Between the fixed and inner members of a right-hand server rail runs this one, 100,000 a year, 400 mm forward on 3 mm balls in rows 34.94 mm apart, while carrying the inner member on rows 28.28 mm apart and 2.35 mm nearer the rack. With x across, y back from the front post and z out from the chassis, the outer balls run at z 2.35, the fixed web's inside is at z 9 and its stop tab (x -6 to 4, down to z 7.4) has its rear face at y 217, and two more of its tabs, at x ±11.4, stop this member's rear end at y 720 when it is home; the inner ball cage must stop with its rear end at y 506, a 5 mm wide catch at x -7.3 dips into the front as far back as y 5.1, and rivets come at (0, -11), (5, 584) and (±5, 716). Right out, it bends with 43 Nm at y 440, and a lock arm under the web pushes a lug up through it at x 2.6 to 7.9, y 608 to 615, against a spring seated at (-4.5, 597.5).

Bending sets the section. I take 1 mm S355, punched, roll formed and zinc plated. Each edge folds into two raceways back to back, which puts about 8.5 mm of sheet 15.7 mm from the centreline. Those edges alone give about 250 mm³, so 43 Nm makes 173 MPa against a yield of 355.

The middle 20 mm of the web is sunk 1.6 mm below its shoulders. That leaves 1.9 mm under the fixed web, enough for a stop tab bent up to z 8.4, which overlaps the fixed one by 1 mm. Two tabs bent down stop the cage and seat the arm's spring, which a small pip centres.

A notch 8.2 mm wide, open at the front and running back to y 7, clears the dipping catch; it makes the piece handed. A window lets the lug through. The rivet holes are countersunk on the rack side, so no rivet stands up towards the fixed web. Dimples at the rear end the run of the outer ball strips.

CAD program (CadQuery, mm):

```python
"""Right middle member."""

import math
import cadquery as cq

HANDS = (1, -1)
T, BEND, TAB_BEND = 1, 1, 0.8
SLIDE_W = 40
SLIDE_T = 10
RACE = 1.53
WRAP = 30
LIP = 1.05
OUTER_BALL_Z, INNER_BALL_Z = 2.35, 4.7
SHOULDER_Z = 8.2
GROOVE_Z = 6.6
GROOVE_X = 10
SLOPE = math.tan(math.radians(WRAP))
APEX = (RACE + T / 2) / math.cos(math.radians(WRAP))
LIP_Z = ((RACE + T / 2) * SLOPE + LIP) * math.cos(math.radians(WRAP))
OUTER_BALL_X = SLIDE_W / 2 - T - RACE
INNER_BALL_X = OUTER_BALL_X - 2 * APEX + (INNER_BALL_Z - OUTER_BALL_Z) * SLOPE
STROKE = 400  # each stage
RIVET_HOLE = 3.1
SINK = 4.3
SHOULDER_RIVET = (7, 1.6, 5, 1.45, T)  # head and its height, shoulder and its height, grip
LOCK_TAB_Y, MIDDLE_Y = 216.5, (-19, 720)
STOP_TAB = (-1, 10)  # x and width of the two tabs that meet when the middle member is right out
DIMPLE, DIMPLE_H = 2, 1.2  # ends the run of a ball strip
CAGE_L = 300
BALL_END = 4
STRIP_Y, CAGE_FRONT = 212, 6  # at its front stop the cage leaves the catch room to dip
CAGE_Y = CAGE_FRONT + STROKE / 2
DIMPLE_GAP = BALL_END + DIMPLE / 2 + 0.5  # from the last ball, beyond the end of the strip
ARM_PIVOT = (5, 584)
GROOVE_UNDER = GROOVE_Z - T / 2
ARM_Z = GROOVE_UNDER - SHOULDER_RIVET[3] / 2
SPRING_L = 11
SPRING_X = -4.5
SPRING_Y = 2.5
INNER_Y, STOP_Y = (-22, 712), -11
OPEN_STOP_Y = LOCK_TAB_Y + STROKE + T
SEAT_Y = ARM_PIVOT[1] + SPRING_Y + SPRING_L + T / 2
CAGE_STOP_Y = CAGE_Y + CAGE_L + T / 2
MIDDLE_WINDOWS = [(2.2, ARM_PIVOT[1] + 22, 8.3, OPEN_STOP_Y - 1.6), (-7.2, OPEN_STOP_Y - 2.6, 5.2, OPEN_STOP_Y + 2.5),
                  (SPRING_X - 2.7, ARM_PIVOT[1] + 1, SPRING_X + 2.7, SEAT_Y + 2.5),
                  (-3.7, CAGE_STOP_Y - 3, 3.7, CAGE_STOP_Y + 2.5)]
MIDDLE_TABS = [(*STOP_TAB, OPEN_STOP_Y + 2.5, OPEN_STOP_Y, 8.4), (SPRING_X, 3, SEAT_Y + 2.5, SEAT_Y, 3.4),
               (0, 5, CAGE_STOP_Y + 2.5, CAGE_STOP_Y, 4.6)]
STOP_PLATE, STOP_RIVET_X = (28, MIDDLE_Y[1] - INNER_Y[1]), 5  # meets the inner member's flanges at home
STOP_PLATE_Y = INNER_Y[1] + STOP_PLATE[1] / 2
CATCH_WINDOW = (4.4, MIDDLE_Y[0] - 1, 12.6, 7)


def both_sides(half):
    return [(-c[0], *c[1:]) for c in half[::-1]] + half


def raceway(x, z, side, up):
    """The corner round a ball and the lip beyond it. side: 1 if the strip passes outside the ball."""
    apex = x + side * APEX
    return [(apex, z, RACE), (apex - side * LIP_Z * SLOPE, z + up * LIP_Z)]


MIDDLE = both_sides([(GROOVE_X, GROOVE_Z, BEND), (GROOVE_X + SHOULDER_Z - GROOVE_Z, SHOULDER_Z, BEND),
                     (INNER_BALL_X + APEX - (SHOULDER_Z - INNER_BALL_Z) * SLOPE, SHOULDER_Z, BEND),
                     (INNER_BALL_X + APEX, INNER_BALL_Z, RACE), *raceway(OUTER_BALL_X, OUTER_BALL_Z, -1, -1)])
SHOULDER_RIVETS_AT, STOP_RIVETS_AT = [(0, STOP_Y), ARM_PIVOT], [(s * STOP_RIVET_X, STOP_PLATE_Y) for s in HANDS]
MIDDLE_RIVETS_AT = SHOULDER_RIVETS_AT + STOP_RIVETS_AT


def strip(sketch, corners, t):
    """The section of a bent strip, from the corners of its middle line and their inside radii."""
    points = [cq.Vector(*c[:2]) for c in corners]
    ways = [(b - a).normalized() for a, b in zip(points, points[1:])]
    normals = [cq.Vector(-w.y, w.x) for w in ways]

    # points of the middle line, each with its normal; a bend has a start, a middle and an end
    line = [(points[0], normals[0])]
    for i, corner in enumerate(corners[1:-1], 1):
        w0, w1, n0, n1 = ways[i - 1], ways[i], normals[i - 1], normals[i]
        r = math.copysign(corner[2] + t / 2, w0.cross(w1).z)  # positive for a left turn
        centre = points[i] - w0 * (abs(r) * math.tan(w0.getAngle(w1) / 2)) + n0 * r
        line += [(centre - n * r, n) for n in (n0, (n0 + n1).normalized(), n1)]
    line.append((points[-1], normals[-1]))

    left = [(p + n * (t / 2)).toTuple()[:2] for p, n in line]
    right = [(p - n * (t / 2)).toTuple()[:2] for p, n in line[::-1]]
    sketch = sketch.moveTo(*right[-1])
    for side in (left, right):
        sketch = sketch.lineTo(*side[0])
        for start, middle, end in zip(side[1:-1:3], side[2:-1:3], side[3:-1:3]):
            sketch = sketch.lineTo(*start).threePointArc(middle, end)
        sketch = sketch.lineTo(*side[-1])
    return sketch.close()


def channel(corners, t, y0, y1):
    return strip(cq.Workplane("XZ", origin=(0, y1, 0)), corners, t).extrude(y1 - y0)


def band(corners, t, width, x=0):
    return strip(cq.Workplane("YZ", origin=(x, 0, 0)), corners, t).extrude(width / 2, both=True)


def block(window, z0, z1, r):
    """A window's rectangle, extruded from z0 to z1."""
    (x0, x1), (y0, y1) = sorted(window[::2]), window[1::2]
    return (cq.Workplane("XY").box(x1 - x0, y1 - y0, z1 - z0, centered=False)
            .edges("|Z").fillet(r).translate((x0, y0, z0)))


def stop_tab(tab, web_z):
    x, width, root, y, tip = tab
    return band([(root, web_z), (y, web_z, TAB_BEND), (y, tip)], T, width, x)


def dimples(y, side):
    """Two dimples staked into the outer raceways, and their pits. side: 1 from outside, -1 from inside."""
    x = OUTER_BALL_X + side * RACE
    bumps, pits = cq.Workplane(), cq.Workplane()
    for s in HANDS:
        bumps = bumps.add(cq.Workplane("YZ", origin=(s * (x + side * (T / 2 - DIMPLE_H) / 2), y, OUTER_BALL_Z))
                          .circle(DIMPLE / 2).extrude((DIMPLE_H + T / 2) / 2, both=True))
        pits = pits.add(cq.Workplane("YZ", origin=(s * (x + side * T), y, OUTER_BALL_Z))
                        .circle(DIMPLE / 3).extrude(DIMPLE_H, both=True))
    return bumps, pits


hand = -1

x0, y0, x1, y1 = CATCH_WINDOW
member = channel(MIDDLE, T, *MIDDLE_Y)
for w in MIDDLE_WINDOWS:
    member = member.cut(block(w, GROOVE_Z - T, GROOVE_Z + T, r=0.5))
member = member.cut(block((hand * x0, y0, hand * x1, y1), GROOVE_Z - T, SLIDE_T, r=0.5))
for tab in MIDDLE_TABS:
    member = member.union(stop_tab(tab, GROOVE_Z))
member = (member.copyWorkplane(cq.Workplane("XY", origin=(0, 0, GROOVE_Z + T / 2)))
          .pushPoints(MIDDLE_RIVETS_AT).cskHole(RIVET_HOLE, SINK, 90))

bumps, pits = dimples(STRIP_Y + STROKE / 2 + CAGE_L - BALL_END + DIMPLE_GAP, -1)
for bump in bumps.vals():
    member = member.union(cq.Workplane(obj=bump))
for pit in pits.vals():
    member = member.cut(cq.Workplane(obj=pit))

# a pip that seats the spring
pip = cq.Workplane("XZ", origin=(SPRING_X, SEAT_Y - T / 2, ARM_Z - 0.4)).circle(0.7).extrude(T / 2, both=True)
member = member.union(pip)

result = member
```
